Servo motor shaft, 3,000 rpm. Datum: the mounting face; distances in mm behind it unless stated.

- In front: end 24 k6 x 50, key 8 x 7 x 40 at its middle, M8 end thread. 900 N belt pull at 25, 39 N m peak.
- Flinger, bore 26.96: 0.2 to 3.2.
- Lips of a 30 mm seal: 3.7 to 10.7.
- Bearing, bore 30: 17.2 to 33.2, pressed on over the drive end; DIN 471 circlip in front of it.
- Four rotor hubs, bore 38: 67.7 to 232.7, on one key 8 wide and 160 long; a 4 mm disc at each end. Hubs and discs go on from the rear.
- Bearing, bore 25: 252.7 to 267.7.
- Wall of the rear bell, with a 24 mm hole for the shaft: 270.7 to 275.2.
- Encoder hub, bore 12: 281.2 to 311.2, held by an M10 x 1 nut 11.4 high.
- Cover: 326.
- 3,000 a year.

Everything threads on from one end or the other, so the diameters rise from both ends to a 44 mm collar, which stops the rotor stack. I turn it from C45 bar, 374.2 long, then mill the keyways and grind the seats. Grinding needs a centre at both ends, and the M8 hole gives one only at the drive end, so the tail has a 60-degree centre of its own, 4 mm wide, with a 2 mm pilot that keeps the grinder's point off the bottom.

The drive keyway is the weak spot. It leaves about 20 mm of a 24 mm end. At its inner end 900 N bends with 18.5 N m, or 24 MPa; peak torque adds 25 MPa in shear. Together that is 49 MPa, far below C45's yield. The bending reverses every turn and the torque can reverse too, so fatigue decides: a notch factor of 3 at the keyway's end makes it 147 MPa, still below the 230 MPa or so that C45 endures.

The rotor seat is 38.05, for a press fit in 38 mm bores. Bearing seats are ground to k5. The seal track is 29.9, so the 30 mm bearing slips over it without scratching. It runs at 4.7 m/s under the lips, which calls for about 55 HRC; plain C45 has only some 200 HB and would wear into a groove. So I have the track induction-hardened to 55 HRC, then plunge-ground, which leaves no spiral marks to pump grease or water past the lips. A step to 27 stops the flinger. The 12 mm tail ends against a shoulder, where the nut clamps the encoder hub.

The part in build123d (millimetres):

```python
"""Shaft. z = 0 is the outside of the rear cover, and z rises toward the drive end; the mounting face is at z = 329.2"""

import math
from build123d import *

GASKET_GAP = 1
COVER_T = 9
REAR_L = 76
HOUSING_L = 186
BODY_L, SHAFT_OUT = 329.2, 50
Z_REAR = COVER_T + GASKET_GAP
Z_HOUSING = Z_REAR + REAR_L
Z_FRONT = Z_HOUSING + HOUSING_L
Z_TIP = BODY_L + SHAFT_OUT
INNER_DRAFT = 2
WEB_Z = 44
WEB_T = 4.5
FRONT_SHOULDER_Z = 40
SEAL_BORE = 30
SHEETS, SHEET_T = 330, 0.5  # the sheets of the stator's core; the rotor stack is as long as that core
STACK_L = SHEETS * SHEET_T
STACK_AT = (HOUSING_L - STACK_L) / 2
Z_STACK = Z_HOUSING + STACK_AT
HUB_BORE = 38
DISC_T = 4
FRONT_BEARING, REAR_BEARING = (30, 62, 16, 40.3), (25, 52, 15, 33.6)
SPRING_H = 3
Z_SPRING = Z_REAR + WEB_Z + WEB_T
Z_REAR_BEARING = Z_SPRING + SPRING_H
Z_FRONT_BEARING = Z_FRONT + FRONT_SHOULDER_Z - FRONT_BEARING[2]
Z_CIRCLIP = Z_FRONT_BEARING + FRONT_BEARING[2]
CIRCLIP_ID = 28.6
CIRCLIP_GROOVE_W = 1.6
FLINGER_T = 3
Z_FLINGER = BODY_L - FLINGER_T - 0.2
ENCODER_HUB_L = 30
ENCODER_BORE = 12
Z_ENCODER_SHOULDER = 48
Z_ENCODER_END = Z_ENCODER_SHOULDER - ENCODER_HUB_L
SHAFT_D, SHOULDER_D, TRACK_D = 24, 27, SEAL_BORE - 0.1  # the front bearing slips over the seal track, which is induction-hardened to 55 HRC, then plunge-ground
KEY_W = 8
KEY_H = 7
KEYWAY_W, KEYWAY_L, KEYWAY_DEEP = 7.97, 41, 4  # P9
ROTOR_KEY_L = 160
Z_KEY, Z_MIDDLE = BODY_L + SHAFT_OUT / 2, Z_STACK + STACK_L / 2
KEYWAYS = ((SHAFT_D, Z_KEY, KEYWAY_L, KEYWAY_W), (HUB_BORE, Z_MIDDLE, ROTOR_KEY_L + 0.2, KEY_W + 0.02))
END_THREAD, END_THREAD_L, END_DRILL_L, END_CENTRE_D = 8, 19, 24, 10
NUT_THREAD = 10
Z_TAIL = 5
TAIL_CENTRE_D, TAIL_PILOT_D, TAIL_PILOT_L = 4, 2, 4.5  # the seats are ground between centres
PRESS, K5 = 0.05, 0.008
Z_COLLAR = Z_STACK + STACK_L + DISC_T
SHAFT_STEPS = [  # diameter, and the station at which it ends
    (NUT_THREAD, Z_ENCODER_END + 1),
    (ENCODER_BORE - 0.02, Z_ENCODER_SHOULDER),
    (20, Z_REAR_BEARING - 1),
    (REAR_BEARING[0] + K5, Z_REAR_BEARING + REAR_BEARING[2]),
    (31, Z_STACK - DISC_T - 2),
    (HUB_BORE + PRESS, Z_COLLAR),
    (44, Z_COLLAR + 5),
    (36, Z_FRONT_BEARING),
    (FRONT_BEARING[0] + K5, Z_CIRCLIP + 4),
    (TRACK_D, Z_FLINGER),
    (SHOULDER_D, BODY_L),
    (SHAFT_D + K5, Z_TIP),
]
SHAFT_CHAMFER, RELIEF_D, RELIEF_W = 0.5, 8.4, 2
TAP_DRILL = {3: 2.5, 4: 3.3, 5: 4.2, 6: 5, 8: 6.8}
HIGH = (Align.CENTER, Align.CENTER, Align.MAX)


def lean(depth, degrees=INNER_DRAFT):
    return depth * math.tan(math.radians(degrees))


def half_section(*corners):
    """The half section of a round piece from corners (r, z) or (r, z, fillet)."""
    with BuildSketch(Plane.XZ) as sketch:
        with BuildLine():
            Polyline(*[c[:2] for c in corners], close=True)
        make_face()
        for r, z, radius in (c for c in corners if len(c) > 2):
            fillet(sketch.vertices().sort_by_distance((r, z, 0))[0], radius)
    return sketch.sketch


def tapped_hole(thread, thread_l, drill_l, drill=None):
    """The room of a blind tapped hole, down from z = 0."""
    r = (drill or TAP_DRILL[thread]) / 2
    with BuildPart() as hole:
        revolve(half_section((0, 0), (thread / 2, 0), (thread / 2, -thread_l), (r, -thread_l), (r, -drill_l), (0, -drill_l - 0.6 * r)))
    return hole.part


def shaft_corners(stock=(0,) * len(SHAFT_STEPS)):
    """The shaft's outline as (r, z), from its tail to its drive end, with stock on each step."""
    c, corners, start = SHAFT_CHAMFER, [], Z_TAIL
    radii = [d / 2 + more for (d, _), more in zip(SHAFT_STEPS, stock)]
    for r, before, after, (_, end) in zip(radii, [0, *radii], [*radii[1:], 0], SHAFT_STEPS):
        corners += [(r - c, start), (r, start + c)] if r > before else [(r, start)]
        corners += [(r, end - c), (max(r - c, after), end)] if r > after else [(r, end)]
        start = end
    return list(dict.fromkeys(corners))


with BuildPart() as shaft:
    revolve(half_section((0, Z_TAIL), *shaft_corners(), (0, Z_TIP)))
    for root_d, z, width in ((RELIEF_D, SHAFT_STEPS[0][1] - RELIEF_W, RELIEF_W), (CIRCLIP_ID, Z_CIRCLIP, CIRCLIP_GROOVE_W)):
        revolve(half_section((root_d / 2, z), (HUB_BORE / 2, z), (HUB_BORE / 2, z + width), (root_d / 2, z + width)), mode=Mode.SUBTRACT)
    for seat_d, z, length, width in KEYWAYS:
        with BuildSketch(Plane.XZ.offset(seat_d / 2 - KEYWAY_DEEP)):
            with Locations((0, z)):
                SlotOverall(length, width, rotation=90)
        extrude(amount=KEY_H, mode=Mode.SUBTRACT)
    with Locations((0, 0, Z_TIP)):
        add(tapped_hole(END_THREAD, END_THREAD_L, END_DRILL_L), mode=Mode.SUBTRACT)
        Cone(END_THREAD / 2, END_CENTRE_D / 2, lean((END_CENTRE_D - END_THREAD) / 2, 60), align=HIGH, mode=Mode.SUBTRACT)
    with Locations(Location((0, 0, Z_TAIL), (180, 0, 0))):
        Cylinder(TAIL_PILOT_D / 2, TAIL_PILOT_L, align=HIGH, mode=Mode.SUBTRACT)
        Cone(TAIL_PILOT_D / 2, TAIL_CENTRE_D / 2, lean((TAIL_CENTRE_D - TAIL_PILOT_D) / 2, 60), align=HIGH, mode=Mode.SUBTRACT)

result = shaft.part
```
